- Links a lead screw's nut to the carriage that it raises and lowers.
- Datum: the screw's axis, x to the left, y forward, mm.
- Nut: bronze, body 28 across, with a flange on top, 48 × 30 × 10. Two shoulder screws (6 mm shoulder, M5 thread) at x = ±19 hold it with play, so that it can centre itself on the screw.
- Carriage plate: its back is at y = 26, and two M6 screws come through it at x = ±17.
- Fixed wall at y = −23.
- The lift motor's side is at x = −28.5 and a switch bracket at x = 28; both stand beside the path.
- Rubber buffers on the axis are 106 apart, and the travel is 80.
- Force along the screw: 1,000 N at the peak.
- Yearly need: 60.

The buffers leave 106 − 80 = 26 mm for nut and bracket. The flange takes 10, so the bracket is 16 mm high. Motor and switch bracket leave 56.5 mm across; I use 52, which passes them with 2.5 and 2 mm.

The nut must not be forced sideways by small errors between rails and screw. Its bore is therefore 29 mm, 0.5 mm clear all round, and the shoulder screws' threads go right through the block.

The load stands 26 mm from the plate. At 1,000 N that is 26 N m, or about 12 MPa in the 52 × 16 mm section at the plate. Tilting about the lower edge adds 26 / 0.008 / 2 = 1.6 kN to each M6 screw, well below its preload. The screws enter at mid-height, 15 mm deep, beside the bore. It is a simple block, milled from aluminium flat bar and anodised, and ends 5 mm before the wall.

The part in build123d (millimetres):

```python
"""Nut bracket. y = 0 is the fixed wall's face and y runs to the rear, so the screw's axis is at y = -23."""

from functools import cache
from build123d import *

PITCH = {3: 0.5, 4: 0.7, 5: 0.8, 6: 1, 8: 1.25, 12: 1.75, 16: 2}  # ISO 261, coarse
SHOULDER_LENGTH = 10
EDGE = 0.5  # lead-in at the bore's mouth
LIFT_DOWN, LIFT_UP = 55, 25  # travel below and above the height drawn here
SCREW_Y = -23
BLOCK_Z = (48, 76)
FOOT_Z = (-80, -70)
BUFFER = (18, 26, 6)
NUT_D, NUT_FLANGE, NUT_SCREW_X = 28, (48, 30, SHOULDER_LENGTH), 19
NUT_FLOAT = 1
NUT_BRACKET_Z = (FOOT_Z[1] + BUFFER[2] + LIFT_DOWN, BLOCK_Z[0] - BUFFER[2] - LIFT_UP - NUT_FLANGE[2])
NUT_BRACKET_WIDTH = 52
NUT_BRACKET_SCREWS = [(s * 17, sum(NUT_BRACKET_Z) / 2) for s in (-1, 1)]
PLATE_BACK = -49
LEFT = (1, 0, 0)
REAR = (0, 1, 0)
FRONT = (0, -1, 0)
UP = (0, 0, 1)
HANGING = (Align.CENTER, Align.CENTER, Align.MAX)


def facing(way, station, points):
    """Places on a face that looks this way; points give the other two coordinates, in x, y, z order."""
    axis = [abs(v) for v in way].index(1)
    return [Plane((*p[:axis], station, *p[axis:]), REAR if axis == 0 else LEFT, way).location for p in points]


def drill(places, d, depth):
    with Locations(*places):
        Cylinder(d / 2, depth, align=HANGING, mode=Mode.SUBTRACT)


def tap(places, size, depth, blind=True):
    """A tapped hole; a blind one is drilled three pitches deeper."""
    drill(places, size, depth)
    if blind:
        drill(places, size - PITCH[size], depth + 3 * PITCH[size])


def seat(places, d, depth, lead_in=EDGE):
    """A hole with a chamfered mouth."""
    drill(places, d, depth)
    with Locations(*places):
        Cone(d / 2 - EDGE, d / 2 + lead_in, lead_in + EDGE, align=HANGING, mode=Mode.SUBTRACT)


def block(x, y, z, mode=Mode.ADD):
    """A box between these limits."""
    with Locations((sum(x) / 2, sum(y) / 2, sum(z) / 2)):
        Box(abs(x[1] - x[0]), abs(y[1] - y[0]), abs(z[1] - z[0]), mode=mode)


def both(size):
    return -size / 2, size / 2


def nut_screws():
    return [(x, SCREW_Y) for x in both(2 * NUT_SCREW_X)]


@cache
def make_nut_bracket():
    height = NUT_BRACKET_Z[1] - NUT_BRACKET_Z[0]
    with BuildPart() as bracket:
        block(both(NUT_BRACKET_WIDTH), (PLATE_BACK, -5), NUT_BRACKET_Z)
        seat(facing(UP, NUT_BRACKET_Z[1], [(0, SCREW_Y)]), NUT_D + NUT_FLOAT, height)
        tap(facing(UP, NUT_BRACKET_Z[1], nut_screws()), 5, height, blind=False)
        tap(facing(FRONT, PLATE_BACK, NUT_BRACKET_SCREWS), 6, 15)
    return bracket.part


result = make_nut_bracket()
```
